Main body of a robot joint, 115 mm across. Joint axis z and port axis x cross at the origin.

- Gear, 110 across: enters at z = −62, seats at −22, twelve M4 on a 102 circle. An O-ring in its face, 93 bore and 1 cord, seals the grease on that seat.
- Shaft seal 40 × 4 from z = −38; bearing 42 × 7 from −32.
- Stator, 80 across, bonded from z = −12 to 8; it sheds heat here. Leads leave at +x.
- Bearing plate: 80 mm pilot, seat at z = 15, four M3 studs at radius 51 from 45°, 2.5 mm dowel at radius 44.5, 135°.
- Lid: rim plane at z = 35.5, rising 23° toward +x.
- Port: shoulder at x = 61.5, joint plane 6.75 beyond. The next link has 18 V teeth, 1.2 high, flanks 30° to that plane, radius 37 to 45 (39.5 to 45 where it is a joint's output flange), one 3 mm wider, on the lid side. A clamp grips a 90 mm ridge, 2.5 wide, with a 30° flank and an 84 mm neck.

Load 190 Nm; splashes; 12,000 a year.

At 12,000 a year, with a port that is wider inside than at its mouth, this is a casting with a sand core. I choose A356, gravity cast and heat treated, since it takes the load, conducts the motor's heat and machines well.

The 110 mm gear in a 115 mm body leaves 2.5 mm of wall round it; other outside walls are 3.5 to 4 mm, but 2.5 mm at the rim beside the four studs, where they make room for an 8 mm socket. Behind the gear seat is a ring 11.5 mm thick. Its M4 threads are 8.5 mm deep and the drill goes to 9.9 mm, so the holes stay blind. They lie outside the gear's O-ring, which keeps the grease in.

The stator's sleeve stands free inside the outer wall, and webs join the two at the rear pair of studs. The front pair has the open port outside it, so its posts join only the sleeve and the ring. A 10 mm notch passes the leads.

The port has the highest load, so its end wall is 7 mm thick. The hollows are 1.5 mm deep for teeth of 1.2 mm, so the flanks bear: 190 Nm on 17 teeth at 41 mm is 270 N each. The key hollow is 4 mm wider and stays clear.

The part in CadQuery (millimetres):

```python
"""Large housing."""

import math
import cadquery as cq


def sin(angle):
    return math.sin(math.radians(angle))


def cos(angle):
    return math.cos(math.radians(angle))


def tan(angle):
    return math.tan(math.radians(angle))


def polar(radius, angle):
    return radius * cos(angle), radius * sin(angle)


def spaced(radius, count, first=0):
    return [polar(radius, first + 360 * k / count) for k in range(count)]


LEAD_IN = 0.5  # chamfer on bores, spigots and shaft ends
EDGE_BREAK = 0.3  # chamfer on the cut edges that a hand meets
STOCK = 1  # on the machined faces of castings
PITCH = {2.5: 0.45, 3: 0.5, 4: 0.7, 5: 0.8, 6: 1}
RIM_SLOPE = 23

r, end, port, blend, crotch, rim = 57.5, -62, 61.5, 26, 3.5, 35.5  # housing
post_r, post_angles = 51, (45, 135, 225, 315)  # lid screws
wall, port_wall, web, bolt_ring, boss_r, boss_end = 3.5, 7, 4, 11.5, 25, -38  # walls
gear_r, gear_floor = 55, -22  # gear
gear_holes, gear_thread, gear_depth = spaced(51, 12), 4, 8.5  # gear screws
stator_r, stack, sleeve_top = 40, (-12, 8), 15  # motor
bearing_r = 21  # rotor shaft in 6806 bearings
seal_r, seal = 20, 4  # seals
plate_top, dowel_r = 19, 44.5  # bearing plate

PLATE_DOWEL_SEAT = 2.48
PLATE_DOWEL_DEPTH = 5
POST_WIDTH = 8
POST_THREAD = 5.5
SOCKET_ROOM = 8
LEAD_NOTCH = 10

shaft_hole_r = bearing_r - 2.25
front_bearing = boss_end + seal + 2
sleeve_r = stator_r + wall
posts = [polar(post_r, angle) for angle in post_angles]
dowel = polar(dowel_r, post_angles[1])

WIDE_BAND = 13.5
FLANK = 30
TEETH = 18
HOLLOW = 1.5
KEY_HOLLOW = 4
RIDGE_IN, NECK_IN, BORE_IN, RIDGE, NECK_ROOT = 12.5, 15.5, 20.5, 2.5, 1  # flange radii under the outside, the ridge's width and the neck's fillets
PARTING = WIDE_BAND / 2


def corners(points):
    """The (r, z) corners of a profile; a third number at a corner is its chamfer."""
    out = []
    for k, (x, z, *size) in enumerate(points):
        if not size:
            out.append((x, z))
            continue
        for other in (points[k - 1], points[(k + 1) % len(points)]):
            share = size[0] / math.dist((x, z), other[:2])
            out.append((x + (other[0] - x) * share, z + (other[1] - z) * share))
    return out


def turned(points, rounds=()):
    """A half section revolved about Z; rounds are ((r, z), radius)."""
    outline = corners(points)
    half = cq.Sketch().polygon([*outline, outline[0]])
    for (x, z), radius in rounds:
        half = half.reset().vertices(cq.NearestToPointSelector((x, z, 0))).fillet(radius)
    return cq.Workplane("XZ").placeSketch(half.reset()).revolve(360, (0, 0), (0, 1))


def edge_break():
    """What the chamfer takes off the rim of a shoulder that looks up at z = 0."""
    size = EDGE_BREAK + 0.1
    return turned([(r - size, 0.1), (r + 0.1, -size), (r + 0.1, 0.1)])


def drill_depth(size, depth):
    return depth + 2 * PITCH[size]


def tapped(places, size, depth):
    """Blind threads and the drilled ends under them, from the workplane down."""
    threads = places.circle(size / 2).extrude(-depth)
    return threads.union(places.circle((size - PITCH[size]) / 2).extrude(-drill_depth(size, depth)))


def port_place(distance):
    """The shoulder of a port: z points out of it, x toward the lid."""
    return cq.Location(cq.Plane(origin=(distance, 0, 0), xDir=(0, 0, 1), normal=(1, 0, 0)))


def rim_plane():
    return cq.Plane(origin=(0, 0, rim), xDir=(cos(RIM_SLOPE), 0, sin(RIM_SLOPE)), normal=(-sin(RIM_SLOPE), 0, cos(RIM_SLOPE)))


def ridge_outline(face):
    """Neck, flank and ridge of a clamp flange, from its shoulder at z = 0 up to its face."""
    foot = PARTING - RIDGE - (NECK_IN - RIDGE_IN) * tan(FLANK)
    return [(r - NECK_IN, 0), (r - NECK_IN, foot), (r - RIDGE_IN, PARTING - RIDGE), (r - RIDGE_IN, face)]


def neck_fillets():
    return [(corner, NECK_ROOT) for corner in ridge_outline(PARTING)[:2]]


def hollowed_flange():
    """A clamp flange with the hollows that take the teeth; it is rooted in its shoulder."""
    flange = turned([(r - BORE_IN, -1), (r - RIDGE_IN, -1), (r - RIDGE_IN, 0), *ridge_outline(PARTING), (r - BORE_IN, PARTING)], neck_fillets())
    for k in range(TEETH):
        floor = [-KEY_HOLLOW / 2, KEY_HOLLOW / 2] if k == 0 else [0]
        mouth = floor[-1] + (HOLLOW + 0.5) / tan(FLANK)
        hollow = (
            cq.Workplane("YZ", origin=(r - BORE_IN - 1, 0, 0))
            .polyline([*[(y, PARTING - HOLLOW) for y in floor], (mouth, PARTING + 0.5), (-mouth, PARTING + 0.5)])
            .close()
            .extrude(BORE_IN)
        )
        flange = flange.cut(hollow.rotate((0, 0, 0), (0, 0, 1), 360 * k / TEETH))
    return flange


def along(points, t):
    """The point at t on the Bezier curve of these control points."""
    while len(points) > 1:
        points = [a + (b - a) * t for a, b in zip(points, points[1:])]
    return points[0]


def sheet(middle, crest, steps=8):
    """A skin of quarter ellipses, from a crest curve round to the flank; both curves lie in the plane y = 0."""
    arcs, sections = [], []
    for k in range(steps + 1):
        centre = along(middle, k / steps)
        reach = along(crest, k / steps) - centre
        arc = cq.Edge.makeEllipse(reach.Length, r, pnt=centre, dir=reach.cross(cq.Vector(0, 1, 0)), xdir=reach, angle1=0, angle2=90)
        sides = [cq.Edge.makeLine(arc.endPoint(), centre), cq.Edge.makeLine(centre, arc.startPoint())]
        arcs.append(arc)
        sections.append(cq.Wire.assembleEdges([arc, *sides]))
    on_skin = cq.Vertex.makeVertex(*arcs[steps // 2].positionAt(0.5).toTuple())
    return min(cq.Solid.makeLoft(sections).Faces(), key=lambda face: face.distance(on_skin))


def tee_skin(low, high):
    """Barrel and port of one diameter, blended widely on the flanks and tightly in both crotches."""
    q = r * math.sqrt(0.5)
    drum = (
        cq.Workplane("XY", origin=(0, 0, low))
        .moveTo(r, 0)
        .threePointArc((q, q), (0, r))
        .threePointArc((-r, 0), (0, -r))
        .threePointArc((q, -q), (r, 0))
        .close()
        .extrude(high - low, clean=False)
    )
    faces = drum.faces("|Z or <X").vals()  # both ends and the back
    port_end = (
        cq.Workplane("YZ", origin=(port, 0, 0))
        .moveTo(r, 0)
        .threePointArc((q, q), (0, r))
        .threePointArc((-q, q), (-r, 0))
        .threePointArc((-q, -q), (0, -r))
        .threePointArc((q, -q), (r, 0))
        .close()
    )
    faces.append(cq.Face.makeFromWires(port_end.val()))
    flank = []
    cheek = [cq.Edge.makeLine(cq.Vector(0, r, -blend), cq.Vector(0, r, blend))]
    for way, stop, tight in ((1, high, 2), (-1, low, crotch)):
        ends = [(0, blend), (r, r + tight)]
        barrel = [[(a, stop), (a, way * b)] for a, b in ends]
        bend = [[(a, way * b), (a, way * a), (b, way * a)] for a, b in ends]
        branch = [[(b, way * a), (port, way * a)] for a, b in ends]
        skins = []
        for net in (barrel, bend, branch):
            middle, crest = [[cq.Vector(x, 0, z) for x, z in row] for row in net]
            skins.append(sheet(middle, crest))
        flank += skins
        cheek.append(max(skins[1].Edges(), key=lambda edge: edge.Center().y))
    flank.append(cq.Face.makeFromWires(cq.Wire.assembleEdges(cheek)))
    faces += flank + [face.mirror("XZ") for face in flank]
    return cq.Solid.makeSolid(cq.Shell.makeShell(faces)).fix()


def housing_room(prints=20):
    """What the sand core leaves hollow: gear well, motor sleeve, the jacket round it and the port."""
    inner, deck, floor = r - wall, gear_floor + bolt_ring, gear_floor - STOCK
    top, low, high, hub = sleeve_top + STOCK, end - prints, r + prints, shaft_hole_r - STOCK
    mouth = r - BORE_IN
    branch = turned([(0, 0), (inner - 0.5, 0), (inner - 0.5, port - port_wall), (mouth, port - port_wall), (mouth, port + prints + 8), (0, port + prints + 8)],
                    [((inner - 0.5, port - port_wall), 2)])
    jacket_floor = turned([(0, low), (r, low), (r, deck), (sleeve_r + 2, deck), (sleeve_r + 2, top), (0, top)], [((r, deck), 2)])
    wells = turned([(0, low), (gear_r - STOCK, low), (gear_r - STOCK, floor), (boss_r + STOCK, floor), (boss_r + STOCK, boss_end - STOCK),
                    (hub, boss_end - STOCK), (hub, front_bearing + STOCK), (bearing_r - STOCK, front_bearing + STOCK),
                    (bearing_r - STOCK, gear_floor + web), (stator_r - STOCK, gear_floor + web), (stator_r - STOCK, top),
                    (sleeve_r, top), (sleeve_r, deck), (inner, deck), (inner, high), (0, high)],
                   [((stator_r - STOCK, gear_floor + web), 1.5), ((sleeve_r, deck), 1.5), ((gear_r - STOCK, floor), 2), ((boss_r + STOCK, floor), 2)])
    post_middle = (sleeve_r + post_r + 2) / 2
    screw_posts = (
        cq.Workplane("XY", origin=(0, 0, deck - 3))
        .polarArray(post_middle, post_angles[0], 360, len(post_angles))
        .slot2D(2 * (post_r + 1.5 - post_middle) + POST_WIDTH, POST_WIDTH)
        .extrude(top - deck + 3)
    )
    return cq.Workplane(obj=branch.val().moved(port_place(0))).cut(jacket_floor).union(wells).cut(screw_posts)


def gear_well():
    """The machined side of a housing that takes gear and lip seal; its shaft hole is the datum for the motor side."""
    return [(r + 1, end), (gear_r, end, LEAD_IN), (gear_r, gear_floor), (boss_r, gear_floor), (boss_r, boss_end),
            (seal_r, boss_end, LEAD_IN), (seal_r, boss_end + seal), (shaft_hole_r, boss_end + seal),
            (shaft_hole_r, front_bearing + STOCK), (0, front_bearing + STOCK), (0, end - 5), (r + 1, end - 5)]


def motor_well():
    """The machined side that takes front bearing, stator and bearing plate."""
    floor, reach = gear_floor + web, r - wall
    return [(0, front_bearing), (bearing_r, front_bearing), (bearing_r, floor, LEAD_IN), (bearing_r + 1, floor), (bearing_r + 1, stack[0]),
            (stator_r, stack[0]), (stator_r, sleeve_top, LEAD_IN), (reach, sleeve_top), (reach, sleeve_top + 2), (0, sleeve_top + 2)]


body = (
    cq.Workplane(obj=tee_skin(end - STOCK, r + 10))
    .cut(cq.Workplane(rim_plane()).rect(4 * r, 4 * r).extrude(2 * r))
    .cut(housing_room())
    .union(cq.Workplane(obj=hollowed_flange().val().moved(port_place(port))))
    .cut(turned(gear_well()))
    .cut(turned(motor_well()))
    .cut(cq.Workplane(obj=edge_break().val().moved(port_place(port))))
    .cut(edge_break().rotate((0, 0, 0), (1, 0, 0), 180).translate((0, 0, end)))
)

# way out for the motor leads
body = body.cut(
    cq.Workplane("XY", origin=(stator_r, 0, stack[1] - 1)).box(4 * wall, LEAD_NOTCH, 10, centered=(True, True, False))
)

# the y axis of this face is turned over, which leaves the ring of holes as it is
gear_face = cq.Workplane(cq.Plane(origin=(0, 0, gear_floor), xDir=(1, 0, 0), normal=(0, 0, -1)))
body = body.cut(tapped(gear_face.pushPoints(gear_holes), gear_thread, gear_depth))

sleeve_face = cq.Workplane("XY", origin=(0, 0, sleeve_top))
body = body.cut(tapped(sleeve_face.pushPoints(posts), 3, POST_THREAD))

# room for a socket on the standoffs
body = body.cut(
    cq.Workplane("XY", origin=(0, 0, plate_top - 1)).pushPoints(posts).circle(SOCKET_ROOM / 2).extrude(r)
)

body = body.cut(
    cq.Workplane("XY", origin=(*dowel, sleeve_top)).circle(PLATE_DOWEL_SEAT / 2).extrude(-PLATE_DOWEL_DEPTH)
)

result = body
```
